A slowly turning nut lifts a rod that must not turn, and this piece carries the thrust from one to the other through a drilled Ø2 ruby ball on its top. Heights are in mm from the shoulder in the nut, whose socket is Ø6.4 and 1.0 deep: an M5 screw rises inside to 6.4, the ball's centre lies at 10.8, and the rod around it has bores of Ø6.8 up to 7.8 and Ø5 up to 11.4. The thrust is up to 24.7 N, and if the rod is pulled off, a Ø1 cross pin in it, 2.0 mm beside the axis at height 8.8, must catch this piece but not touch it otherwise; a 0.4 mm light beam passes along the axis, in dry vacuum at 4 K, and 120 pieces are needed a year.

It has to reach over the screw, so it is a thimble: a tube with a Ø5.3 bore, 6.8 mm deep, that leaves 0.4 mm above the screw's tip. The wall is only 0.56 mm, too thin for a hard press. It is therefore 0.015 mm oversize in the nut's socket and goes in wet with epoxy.

Above the tube a Ø2.4 neck and a Ø4.4 head give the cross pin something to catch, with 0.3 mm of air from the pin to each of them in normal work. The neck's section is π/4 × (2.4² − 1²) = 3.7 mm², so full thrust puts under 7 MPa into it.

The ball is bonded, half sunk, in a Ø2.05 seat with a drill's 118° cone, and a Ø1 bore lets the beam through. I turn it from phosphor bronze, with the press seat, head and ball seat in one chucking so that the ball runs true.

The model, in FreeCAD:

```python
"""Thrust cap. Reaches from the nut over the spindle's tip, with the thrust ball on top; it is hollow for the beam.

Its wall bears only a light press, so it goes in wet with epoxy, down to the nut's shoulder."""

import math
import FreeCAD as App
import Part
from FreeCAD import Vector

LEAD_IN = 0.3
SLIM = (0.1, LEAD_IN)  # depth and length of the lead-in at a press fit, or beside a narrow seating face
CAP_D, CAP_PRESS, CAP_BORE, CAP_BORE_DEPTH, CAP_TUBE_L = 6.4, 0.015, 5.3, 6.8, 7.5
CAP_HEAD, CAP_NECK, CAP_NECK_TO, CAP_L = 4.4, 2.4, 9.6, 10.8
BEAD_D, BEAD_SEAT, DRILL_POINT = 2, 2.05, 118  # thrust ball, bonded into a drill's cone
PIVOT_BORE = 1
BEAD_APEX = BEAD_D / 2 / math.sin(math.radians(DRILL_POINT / 2))  # from a bead's centre to the tip of its seat
BEAD_SHOULDER = BEAD_APEX - BEAD_SEAT / 2 / math.tan(math.radians(DRILL_POINT / 2))


def outer_step(radius, z_from, z_to, first=0.0, last=0.0):
    """A diameter from one height to another, with a chamfer, or a lead-in (depth, length), at its first and last edge."""
    (first, rise), (last, fall) = (edge if isinstance(edge, tuple) else (edge, edge) for edge in (first, last))
    start = [(radius - first, z_from), (radius, z_from + rise)] if first else [(radius, z_from)]
    end = [(radius, z_to - fall), (radius - last, z_to)] if last else [(radius, z_to)]
    return start + end


def inner_step(radius, z_from, z_to, first=0.0, last=0.0):
    """The same for a bore."""
    return [(2 * radius - r, z) for r, z in outer_step(radius, z_from, z_to, first, last)]


def stepped_bore(bores):
    """The wall of bores that follow one another from z = 0."""
    starts = [0] + [z for _, z in bores]
    return [point for (d, z), start in zip(bores, starts) for point in ((d / 2, start), (d / 2, z))]


CAP_OUTSIDE = [
    *outer_step((CAP_D + CAP_PRESS) / 2, 0, CAP_TUBE_L, SLIM, LEAD_IN),
    *outer_step(CAP_NECK / 2, CAP_TUBE_L, CAP_NECK_TO),
    *outer_step(CAP_HEAD / 2, CAP_NECK_TO, CAP_L, last=LEAD_IN),
]
CAP_INSIDE = [
    *stepped_bore([(CAP_BORE, CAP_BORE_DEPTH), (PIVOT_BORE, CAP_L - BEAD_APEX + PIVOT_BORE / 2 / math.tan(math.radians(DRILL_POINT / 2)))]),
    *inner_step(BEAD_SEAT / 2, CAP_L - BEAD_SHOULDER, CAP_L),
]


def half_section(outside, inside=None):
    """The section of a turned piece, solid to its axis unless it has an inside."""
    inside = inside or [(0, outside[0][1]), (0, outside[-1][1])]
    points = [Vector(r, 0, z) for r, z in [*outside, *reversed(inside)]]
    return Part.Face(Part.makePolygon(points + points[:1]))


cap = half_section(CAP_OUTSIDE, CAP_INSIDE).revolve(Vector(0, 0, 0), Vector(0, 0, 1), 360)

result = cap
Part.show(result)
```
